This cover encloses the near side and the back of a lift's mast, over its 3,240 mm and 30 mm more at the top, where a hood laps over it and is screwed to the back with two M5, 100 mm apart and 15 mm below the top edge. Inside, a carriage sweeps to 90 mm from the mast's axis. Outside, hose troughs begin 170 mm to the side. In front it ends 150 mm before the axis, with an edge that a 14 mm rubber strip is glued to. A separate far wall, its outer face 135 mm from the axis, turns in under the back, to 116 mm from the axis, and is welded there. Brackets at both ends of the mast take M5 screws 160 mm apart, 21 mm from the end. On the back hang switchgear, a console and two service panels, on M4 threads. An earth lead is clamped to the back's outer face by an M4 screw, 60 mm above the foot and 64 mm from the axis toward the far wall. Hose guides screw through the near wall, with M5, into inner hoops 988 and 1,780 mm above the foot, which are 5 mm thick and also run across the inside of the back. 200 a year, in dusty air.

The cover carries little but is very long, so it is folded sheet: DC01, 1.2 mm, laser cut, bent and powder coated. One blank gives the near wall, the back and a front lip of 25 mm. The lip stiffens the free edge and gives the rubber strip its seat. Leaving the far wall separate keeps the section open for the brake.

The near wall stands 135 mm from the axis, between carriage and troughs. The back's outer face is at 100 mm, which leaves 8.8 mm behind the carriage's 90 mm, but only 3.8 mm where the hoops cross the back.

Two windows, 150 mm wide and 900 and 740 mm high, give access for service. Sheet this thin holds no thread, so the panels, console and switchgear get 5.4 mm holes for M4 clinch nuts, and the hood 6.4 mm holes for M5. The earth screw passes a 4.5 mm hole, and the outer face round it is masked from the powder, so that the lead meets bare steel. The bracket screws pass upright slots of 8.5 x 5.5 mm, which take up the scatter of the welded mast. The hose guides' M5 screws pass 6.6 mm holes, because the hoops behind them are welded in and never sit exactly.

The part in OpenSCAD (millimetres):

```openscad
// Column.

$fn = 96;
eps = 0.01;

SKIN = 1.2;
SEAM = 0.4;
CLEAR = [[3, 3.4], [4, 4.5], [5, 5.5], [6, 6.6], [8, 9], [10, 11], [12, 13]];  // ISO 273 clearance holes
CLINCH = [[4, 5.4], [5, 6.4], [6, 8.7]];  // shank
BASE_H = 80;
BASE_Z = 45;
DECK_Z = BASE_Z + BASE_H;
PLINTH_H = 245;
SLAB = 10;
FLOOR_Z = DECK_Z + PLINTH_H + SLAB;
HOUSING_H = PLINTH_H + SLAB + SEAM + SKIN;
CONSOLE_Z = DECK_Z + HOUSING_H;
RIDGE_H = 485;
CONSOLE_SCREW_Y = 100;
CONSOLE_SCREW_H = RIDGE_H + 15;
COLUMN_X = [-150, 100];
COLUMN_HALF = 135;
COLUMN_LIP = 25;
COLUMN_R = 5;  // inside radius of the full-length bends
HOOD_LAP = 30;
PANEL_SCREW_Y = 90;
PANEL_EDGE = 25;
WINDOW_W = 150;
LOWER_PANEL = [960, 1000];  // lower edge, length
UPPER_PANEL = [2650, 840];
CLEAT_BOLT = [32, 50];
CLEAT_SCREW = [80, 21];
MAST_L = 3240;
COVER_L = MAST_L + HOOD_LAP;
GUIDE_X = 63;
GUIDE_Z = 1336;
MOUTH_X = 34;
MOUTH_H = 804;
ARM_T = 6;
ARM_H = 40;
ARM_BOLTS = [42, 82];
FOOT_SCREW_H = 32;
CHASSIS_Z = 580;
CHASSIS_SCREWS = [for (y = [-111, 111], z = [-90, 90]) [y, z]];
COLUMN_STUD = [64, 440];

function both(half) = [-half, half];

function arc(centre, r, from, to, steps = 24) =
    [for (i = [0:steps]) let (a = from + (to - from) * i / steps) centre + r * [cos(a), sin(a)]];

module holes(d, at) {
    for (p = at) translate(p) circle(d = d);
}

// A rectangle with round corners.
module slab(size, r, at) {
    translate(at) offset(r = r) square(size - 2 * [r, r], center = true);
}

// Upright screw slots that take up the scatter of the bends and welds between two pieces.
module setting_slots(d, at) {
    for (p = at)
        hull()
            for (z = both(3 / 2)) translate(p + [0, z]) circle(d = lookup(d, CLEAR));
}

COVER_SCREWS = [for (z = [CLEAT_SCREW[1], MAST_L - CLEAT_SCREW[1]], y = both(CLEAT_SCREW[0])) [y, z]];
HOOD_SCREWS = [for (y = both(CLEAT_BOLT[1])) [y, MAST_L + HOOD_LAP / 2]];
ARMS = [  // x of the rear face, z
    [GUIDE_X, GUIDE_Z + FOOT_SCREW_H],
    [GUIDE_X + MOUTH_X + ARM_T, GUIDE_Z + MOUTH_H + ARM_H / 2]
];
ARM_SCREWS = [for (a = ARMS, d = ARM_BOLTS) [a[0] - d, a[1]]];
CONSOLE_SCREWS = [for (y = both(CONSOLE_SCREW_Y)) [y, CONSOLE_Z + CONSOLE_SCREW_H]];

function panel_screws(panel) =
    [for (z = [PANEL_EDGE, panel[1] / 2, panel[1] - PANEL_EDGE], y = both(PANEL_SCREW_Y)) [y, panel[0] + z]];

PANEL_SCREWS = concat(panel_screws(LOWER_PANEL), panel_screws(UPPER_PANEL));
REAR_NUTS = concat(PANEL_SCREWS, CONSOLE_SCREWS, [for (p = CHASSIS_SCREWS) [p[0], CHASSIS_Z + p[1]]]);

front = COLUMN_X[0];
rear = COLUMN_X[1];
half = COLUMN_HALF;

// Section of the bent sheet.
module section() {
    r = COLUMN_R + SKIN;
    front_bend = [front + r, -half + r];
    rear_bend = [rear - r, -half + r];
    lip_end = COLUMN_LIP - half;
    rear_end = half - COLUMN_R - SKIN;
    polygon(concat(
        [[front, lip_end]],
        arc(front_bend, r, 180, 270),
        arc(rear_bend, r, 270, 360),
        [[rear, rear_end], [rear - SKIN, rear_end]],
        arc(rear_bend, COLUMN_R, 360, 270),
        arc(front_bend, COLUMN_R, 270, 180),
        [[front + SKIN, lip_end]]
    ));
}

// Openings in the rear wall, drawn in y and z.
module rear_openings() {
    for (panel = [LOWER_PANEL, UPPER_PANEL])  // service windows
        slab([WINDOW_W, panel[1] - 4 * PANEL_EDGE], 15, [0, panel[0] + panel[1] / 2 - FLOOR_Z]);
    holes(lookup(4, CLINCH), [for (p = REAR_NUTS) p - [0, FLOOR_Z]]);
    setting_slots(5, COVER_SCREWS);
    holes(lookup(5, CLINCH), HOOD_SCREWS);
    holes(lookup(4, CLEAR), [COLUMN_STUD - [0, FLOOR_Z]]);
}

difference() {
    linear_extrude(COVER_L) section();
    translate([rear - SKIN - eps, 0, 0])
        rotate([90, 0, 90])
            linear_extrude(SKIN + 2 * eps) rear_openings();
    translate([0, -half + SKIN + eps, 0])
        rotate([90, 0, 0])
            linear_extrude(SKIN + 2 * eps)
                holes(lookup(6, CLEAR), [for (p = ARM_SCREWS) p - [0, FLOOR_Z]]);
}
```
